When a robot's wrist tilts too far, its housing must land on a buffer before anything breaks. This part holds the two buffers inside the forearm, a welded aluminium box. Ten a year.

From the forearm's centreline, with the part's front face 73 mm behind the wrist axis:

- The box's sides are at ±66 mm, the floor's top at −51 mm and a removable lid's underside at +52 mm.
- The bought buffers are Ø30 × 13 with M8 × 10 studs. They stand on the front, 32 mm above and below the centreline.
- Two chains pass lengthwise, each with an upper and a lower run. They fill 47 to 61 mm out to each side, at heights of 32 to 41 mm above and below the centreline.
- The drive can press 80 N m into one buffer, which is 2.5 kN at that 32 mm lever.

The chains need the four corners and the buffers need the middle, so the plate is a cross. Both bars are 40 mm wide. The level one spans the full 132 mm between the sides; the upright one runs from the floor to 1 mm under the lid, which can still come off. The chains pass 12 mm above and below the level bar and 27 mm beside the upright one.

It is laser-cut from 12 mm 6061-T6 and welded to the aluminium sides and floor. The thickness gives the M8 studs their full 10 mm of thread.

With 2.5 kN on one buffer, the level bar bends with about 2,500 × 132/8 = 41 N m. Over a section modulus of 40 × 12²/6 = 960 mm³ that is 43 MPa, with some twist besides. The inner corners have a 10 mm radius, since the bars meet there under load.

CAD program (FreeCAD, mm):

```python
"""Wrist stop. A cross between the sides, which leaves the corners to the chains; the wrist housing meets its two buffers."""

import FreeCAD as App
import Part
from FreeCAD import Vector

BUMPER_STUD = (8, 10)
FOREARM_IN = 66
FOREARM_H = 55
LID_T = 3
FLOOR_T = 4
WRIST_STOP_T, WRIST_STOP_W, WRIST_BUMPERS = 12, 40, [(0, -32), (0, 32)]

LID_Z = FOREARM_H - LID_T

stop = Part.makeBox(2 * FOREARM_IN, WRIST_STOP_W, WRIST_STOP_T, Vector(-FOREARM_IN, -WRIST_STOP_W / 2, 0))
stop = stop.fuse(Part.makeBox(WRIST_STOP_W, FOREARM_H + LID_Z - FLOOR_T - 1, WRIST_STOP_T,
                              Vector(-WRIST_STOP_W / 2, FLOOR_T - FOREARM_H, 0))).removeSplitter()
corners = [e for e in stop.Edges
           if max(abs(e.CenterOfMass.x), abs(e.CenterOfMass.y)) < WRIST_STOP_W / 2 + 0.01]
stop = stop.makeFillet(10, corners)
for x, y in WRIST_BUMPERS:
    stop = stop.cut(Part.makeCylinder(BUMPER_STUD[0] / 2, WRIST_STOP_T, Vector(x, y, 0)))

result = stop
Part.show(result)
```
